- Holds one end of four servos round the axis of a vehicle's tail, and fixes their frame in the housing.
- Datum: the plate's aft face, and the axis. All that follows repeats every 90°.
- Housing: bore 124, with a shoulder of 108 inside diameter at the datum face. M3 threads in it, 56.5 across and 14.2 up from the axis.
- Servo: its ear lies flat, 19.9 from the axis, with two M4 screws 15.3 and 25.3 across and 4.3 ahead of the datum. The case ends just behind the datum.
- A central tube, 17 mm where it enters, ties the plate to its partner.
- A flat servo lead passes 26.8 across and 8.6 below the axis.
- Up to 125 N on each ear; dry.
- 12 a year.

Four flats at one height and four gaps for leads suggest a pinwheel: a central square with one arm under each ear. I mill it from 6061 plate, with the ear seats cut in one clamping so that they agree.

The ear screws enter the plate's edge, so its thickness follows from them. At 8 mm, an M4 thread still has 1.7 mm of metal on its thinner side. The arms are 11.4 deep, which leaves 3.4 below the drilled holes.

Each arm runs out to a radius of 61.97 and centres the plate in the housing with 0.03 of play. Near its end a 3.2 mm hole takes the M3 screw to the shoulder. The inner corners have a radius of 3.2, for a 6 mm cutter. A 17 mm hole in the middle is bonded on the tube.

The part in CadQuery (millimetres):

```python
"""Fore servo plate."""

import math
import cadquery as cq

PITCH = {3: 0.5, 4: 0.7, 5: 0.8, 8: 1.25}
TAPS = {"spigot": (4, 9.7), "lug": (4, 8.3), "housing": (4, 7.4), "boss": (4, 7.5), "seat": (3, 7), "foot": (3, 7), "rod": (3, 8), "cone": (3, 9), "motor": (3, 7),
        "fin": (3, 9.2), "servo": (4, 6.6), "post": (4, 9.5), "weight": (5, 10)}  # size and depth of the blind threads
FIN_X = 258
FIN_ANGLES = (0, 90, 180, 270)
MODULE = 1
TEETH = 32
GEAR_Z = 32
MESH_ANGLE = 3.5 * 360 / TEETH  # a gap of the fin gear faces the servo
SERVO_AHEAD, SERVO_ASIDE = (MODULE * TEETH * f(math.radians(MESH_ANGLE)) for f in (math.cos, math.sin))
SERVO_L = 40.4
EAR_PITCH = 49.5
EAR_ACROSS = 10
SERVO_UP = 10
SERVO_AXIS = 10.1
SERVO_COLLAR = 1.6
SPLINE_H = 3.8
SPLINE_GRIP = 3.3
EAR_Z = GEAR_Z + SPLINE_GRIP - SPLINE_H - SERVO_COLLAR - SERVO_UP
PLATE_T = 8
FORE_PLATE_X = 313.3
ARM_W = 11.4
FRAME_PILOT_D = 17
FRAME_SCREW_Y, FRAME_HOLE_D, FRAME_PLAY = 56.5, 3.2, 0.03
FRAME_ROOM_R = 62


def tapped(places, size, depth):
    """Blind threads, drilled two pitches deeper."""
    return (
        places.circle(size / 2).extrude(-depth)
        .union(places.circle((size - PITCH[size]) / 2).extrude(-depth - 2 * PITCH[size]))
    )


EAR_XS = [FIN_X + SERVO_AHEAD + SERVO_L / 2 - SERVO_AXIS + side * EAR_PITCH / 2 for side in (-1, 1)]


def pinwheel(reach):
    """Outline of a servo plate, across the hull: an arm under each servo's ear."""
    inner = EAR_Z - ARM_W
    arm = [(EAR_Z, inner), (reach, inner), (reach, EAR_Z)]
    points = []
    for _ in FIN_ANGLES:
        points += arm
        arm = [(-y, x) for x, y in arm]
    return cq.Workplane("YZ").polyline(points).close()


plate = (
    pinwheel(FRAME_ROOM_R + 1)
    .extrude(PLATE_T)
    .edges("|X")
    .filter(lambda e: abs(math.hypot(e.Center().y, e.Center().z) - math.hypot(EAR_Z, EAR_Z - ARM_W)) < 0.01)
    .fillet(3.2)
    .intersect(
        cq.Workplane("YZ")
        .circle(FRAME_ROOM_R - FRAME_PLAY)
        .circle(FRAME_PILOT_D / 2)
        .extrude(PLATE_T)
    )
)

ear_holes = tapped(
    cq.Workplane("XY", origin=(EAR_XS[1] - FORE_PLATE_X, 0, EAR_Z))
    .pushPoints([(0, SERVO_ASIDE + side * EAR_ACROSS / 2) for side in (-1, 1)]),
    *TAPS["servo"],
)
frame_hole = (
    cq.Workplane("YZ")
    .center(FRAME_SCREW_Y, EAR_Z - ARM_W / 2)
    .circle(FRAME_HOLE_D / 2)
    .extrude(PLATE_T)
)
for a in FIN_ANGLES:
    plate = plate.cut(ear_holes.rotate((0, 0, 0), (1, 0, 0), a))
    plate = plate.cut(frame_hole.rotate((0, 0, 0), (1, 0, 0), a))

result = plate
```
